This covers the hinged lid of an autoclave and carries its display. Datum: x = 0 at the cabinet's middle, y = 0 at the chamber's axis (front negative), z = 0 under the lid's base plate.

- Base plate: 3 mm thick, closes the cover from below. M4 screws come up at (-132, -201), (96, -201), (±185, -106), (±253, -30), (±253, 210), (96, 264).
- Inside: a steel arm from x = -120 to 28 and y = -192 to 272, with low feet reaching 25 mm further on each side, its screws up to z = 43.
- The deck below spans x = ±267, y = -220 to 221; cover it across its width.
- Display: glass 104 x 66, 7 thick, centred at (0, -75), four screws at 112 x 66, visible area 95 x 55. Splashes must not get in.
- Users lift the lid by either front corner, 60 N.
- Hot steel inside, mains-powered machine: flame class V-0.
- 1,500 a year.

A large shell with bosses, a window and finger grips is one injection moulding, which leaves little to assemble. PC-ABS V0 gives the flame class and more heat resistance than plain ABS.

The cover is 536 mm wide, just over the deck, with 3 mm walls leaning 1.5 degrees. The sides are 50 mm high, which leaves 47 inside, above the arm's screws. A raised band 339 mm wide rises to 81 mm and makes room for the display.

At both front corners the skirt stops 32 mm up, and a pocket behind it rises to 47. Fingers reach under the edge there.

Nine bosses, 8.6 mm across at their ends, take M4 inserts melted into 5 mm holes. Above the inserts they are cored, so the outside sinks less. Their walls are still 2.5 to 2.7 mm thick at the roof, where 60% of its 3 mm, or 1.8, is usual, so faint marks can show; a fine texture in the mould helps to hide them. Four posts hold the display 8 mm below the roof, which leaves 1 mm over the glass for a seal. The window is 98 x 58 outside and narrows to about 96 x 56, so its edge slopes toward the glass without hiding the picture.

CAD program (CadQuery, mm):

```python
"""Lid cover. Here x = 0 is the chamber's axis, and the cabinet's middle, the brief's datum, lies at x = 46; y and z are the brief's."""

import math
import cadquery as cq

WIDTH = 532
CENTRE_X = 46
LEFT = CENTRE_X - WIDTH / 2
SMALL_PILOT = 2.3
SHUT_OFF = 3  # mouldings: lean of edges where the mould's halves meet
CAP_R = 70
LINER_T = 3
COVER_W, COVER_FRONT, COVER_REAR, COVER_H, COVER_WALL, COVER_ROOT_R = 536, -216, 280, 50, 3, 1.5
BAND_W, BAND_OUT, BAND_H, BAND_EDGE_H = 339, 4, 81, 55
GRIP_X, GRIP_Y, GRIP_Z = 170, -119, 32
INSERT_D = 5
INSERT_L = 6
LINER_SCREWS = [(CENTRE_X + x, y) for x, y in [(-132, -201), (96, -201), (-185, -106), (185, -106), (-253, -30),
                                               (253, -30), (-253, 210), (253, 210), (96, 264)]]
DISPLAY_Y = -75
DISPLAY_PITCH = (112, 66)
DISPLAY_T = 8


def holes(d, depth, points, z):
    """Round cutters, drawn up from height z."""
    return cq.Workplane(origin=(0, 0, z)).pushPoints(points).circle(d / 2).extrude(depth)


def drafted(shape, start, end, angle):
    """A flat shape drawn from z = start to end, narrowing by angle."""
    solid = shape.extrude(abs(end - start), taper=angle)
    if end < start:
        solid = solid.mirror("XY")
    return solid.translate((0, 0, start))


def tapered_posts(d, start, end, points, angle=0.5):
    """Bosses, pegs or cored holes, d across at start and narrowing toward end."""
    length = abs(end - start)
    post = cq.Solid.makeCone(d / 2, d / 2 - length * math.tan(math.radians(angle)), length,
                             cq.Vector(0, 0, 0), cq.Vector(0, 0, 1 if end > start else -1))
    return cq.Workplane(origin=(0, 0, start)).pushPoints(points).eachpoint(post, True)


def panel_shape(width, height, radius, centre=(0, 0)):
    panel = cq.Sketch().rect(width, height).vertices().fillet(radius)
    return cq.Workplane(origin=(*centre, 0)).placeSketch(panel)


def cover_form(inset):
    """The cover's outside, or with inset what lies that far within it."""
    middle, length = (CENTRE_X, (COVER_FRONT + COVER_REAR) / 2), COVER_REAR - COVER_FRONT - 2 * inset
    front, rear = COVER_FRONT - BAND_OUT, COVER_REAR + BAND_OUT
    top, edge = BAND_H - inset, BAND_EDGE_H - inset
    roof = (
        cq.Workplane("YZ", origin=(LEFT, 0, 0))
        .polyline([(front, 0), (rear, 0), (rear, edge), (rear - 140, top), (front + 85, top), (front, edge)])
        .close()
        .extrude(WIDTH)
        .edges(cq.selectors.NearestToPointSelector((CENTRE_X, rear - 140, top)))
        .fillet(200)
        .edges(cq.selectors.NearestToPointSelector((CENTRE_X, front + 85, top)))
        .fillet(60)
    )
    band = (
        cq.Workplane(origin=(*middle, 0))
        .rect(BAND_W - 2 * inset, length + 2 * BAND_OUT)
        .extrude(BAND_H, taper=1.5)
        .intersect(roof)
    )
    band = (
        band.faces()
        .filter(lambda face: 0 < face.normalAt().z < 0.1)
        .edges()
        .filter(lambda e: e.Center().z > 1)
        .fillet(COVER_ROOT_R + COVER_WALL - inset)
    )
    form = (
        panel_shape(COVER_W - 2 * inset, length, 6 - inset, middle)
        .extrude(COVER_H - inset, taper=1.5)
        .faces(">Z")
        .edges()
        .fillet(4 - inset)
        .union(band)
    )
    if not inset:
        # the two long corners where the band rises from the cover's top
        form = (
            form.edges("|Y")
            .filter(lambda e: abs(e.Center().z - COVER_H) < 0.01 and abs(e.Center().x - CENTRE_X) < BAND_W / 2)
            .fillet(COVER_ROOT_R)
        )
    return form


def grip_rooms(grow, start, end, angle=0.5):
    """The two finger recesses; they run out past the cover's corners."""
    x, y, far, r = CENTRE_X + GRIP_X - grow, GRIP_Y + grow, 120 + 2 * grow, CAP_R + grow
    shape = (
        cq.Workplane()
        .moveTo(x, y - far)
        .lineTo(x + far, y - far)
        .lineTo(x + far, y)
        .lineTo(x + r, y)
        .tangentArcPoint((x, y - r), relative=False)
        .close()
    )
    return drafted(shape, start, end, angle).mirror("YZ", (CENTRE_X, 0, 0), union=True)


DISPLAY_SCREWS = [(CENTRE_X + i * DISPLAY_PITCH[0] / 2, DISPLAY_Y + j * DISPLAY_PITCH[1] / 2)
                  for i in (-1, 1) for j in (-1, 1)]
DISPLAY_Z = BAND_H - COVER_WALL - DISPLAY_T

room, roof = cover_form(COVER_WALL), COVER_H - COVER_WALL

inner = grip_rooms(2.6, COVER_H, 0).union(grip_rooms(4.5, roof, COVER_H))
ledges = inner.faces("|Z").filter(lambda face: abs(face.Center().z - roof) < 0.01).vals()
roots = [edge for ledge in ledges for foot in ledge.innerWires() for edge in foot.Edges()]
inner = (
    inner.newObject(roots)
    .fillet(COVER_ROOT_R)
    .union(tapered_posts(10, BAND_H, LINER_T, LINER_SCREWS))
    .cut(holes(INSERT_D, INSERT_L, LINER_SCREWS, LINER_T))
    .cut(tapered_posts(INSERT_D, LINER_T + INSERT_L, BAND_H, LINER_SCREWS))
    .union(tapered_posts(6.4, BAND_H, DISPLAY_Z, DISPLAY_SCREWS, 1))
    .intersect(cover_form(COVER_WALL / 2))
)

grips = grip_rooms(0, 0, roof).faces(">Z").edges().fillet(COVER_ROOT_R).intersect(room)
window = drafted(panel_shape(98, 58, 4, (CENTRE_X, DISPLAY_Y)), BAND_H, BAND_H - COVER_WALL, 20)

cover = (
    cover_form(0)
    .cut(room)
    .union(inner)
    .cut(grips)
    .cut(grip_rooms(0, 0, GRIP_Z, SHUT_OFF))
    .cut(holes(SMALL_PILOT, DISPLAY_T + 0.5, DISPLAY_SCREWS, DISPLAY_Z))
    .cut(window)
)

result = cover
```
